For a servo motor's rotor we need a core 105 mm long, stacked from sheets; 8,000 rotors a year.

It is pressed onto a shaft seat of 50.06 (±0.008) and must carry 110 N m. A key, 14 wide, stands out to radius 28.5 and sets the angle. The ends are clamped between plates.

Outside it takes eight rows of magnets, inner radius 48.5, each 41° wide and 4 thick, glued on by hand; they need something to line up against. A band goes over them at radius 52.5.

The stator has 36 slots, so the rotor tends to catch every 5°. We want that cancelled by setting the poles of the rear half 2.5° round from the front half, with one kind of sheet. Keep the inertia low. 3,000 rpm, 100 °C.

One die can make both halves if the poles sit off the keyway's centre line. I offset them by 1.25°: turn the rear pack over, and its poles stand 1.25° the other way, 2.5° in all.

Between the rows a rib stands up, 1 mm high and 3.2 wide. The gap there is 3.4 mm, so each magnet finds its place with 0.1 mm to spare.

Eight 11 mm holes on a 74 circle lighten the core. They lie under the middles of the poles, where the flux divides, and leave the way between neighbouring poles whole. The one over the keyway still has 2.7 mm of steel below it.

The bore is 50, from -0.05 to +0.03, so the press fit is 0.02 at least and carries the torque; the key only clocks.

The sheet is M270-35A, 0.35 mm, stamped from strip with bonding varnish, and baked into two packs of 150.

CAD program (FreeCAD, mm):

```python
"""Rotor sheet."""

import FreeCAD as App
import Part
from FreeCAD import Vector

SHEET_T = 0.35
POLES = 8
ROTOR_D = 106
BAND_T = 0.5
MAGNET_T = 4
ROTOR_CORE_R = ROTOR_D / 2 - BAND_T - MAGNET_T
ROTOR_BORE = 50
POLE_OFFSET = 1.25  # from the keyway; the rear pack is turned over, which steps the poles by half a cogging period and leaves under 0.1 N m of it
ROTOR_RIB = (3.2, 1)  # between two rows of magnets: width, height
ROTOR_HOLE, ROTOR_HOLE_CIRCLE = 11, 74
ROTOR_KEY, ROTOR_KEY_DEPTH = (14, 9, 100), 5.5  # DIN 6885 A
ROTOR_KEYWAY_R = ROTOR_BORE / 2 - ROTOR_KEY_DEPTH + ROTOR_KEY[1] + 0.3

ORIGIN = Vector(0, 0, 0)
Z = Vector(0, 0, 1)


def rotor_rim():
    """The rotor sheet's outside: a rib between each two rows of magnets."""
    core = Part.makeCylinder(ROTOR_CORE_R, SHEET_T)
    rib = Part.makeBox(2 * ROTOR_RIB[1], ROTOR_RIB[0], SHEET_T,
                       Vector(ROTOR_CORE_R - ROTOR_RIB[1], -ROTOR_RIB[0] / 2, 0))
    ribs = [rib.rotated(ORIGIN, Z, i * 360 / POLES) for i in range(POLES)]
    rim = core.multiFuse(ribs).removeSplitter()
    return rim.rotated(ORIGIN, Z, 180 / POLES + POLE_OFFSET)


def rotor_bore():
    width = ROTOR_KEY[0] + 0.04
    bore = Part.makeCylinder(ROTOR_BORE / 2, SHEET_T)
    keyway = Part.makeBox(ROTOR_KEYWAY_R, width, SHEET_T, Vector(0, -width / 2, 0))
    return bore.fuse(keyway).removeSplitter().rotated(ORIGIN, Z, 90)


hole = Part.makeCylinder(ROTOR_HOLE / 2, SHEET_T, Vector(ROTOR_HOLE_CIRCLE / 2, 0, 0))
holes = [hole.rotated(ORIGIN, Z, i * 360 / POLES) for i in range(POLES)]

sheet = rotor_rim().cut(rotor_bore())
for h in holes:
    sheet = sheet.cut(h)

result = sheet.removeSplitter()
Part.show(result)
```
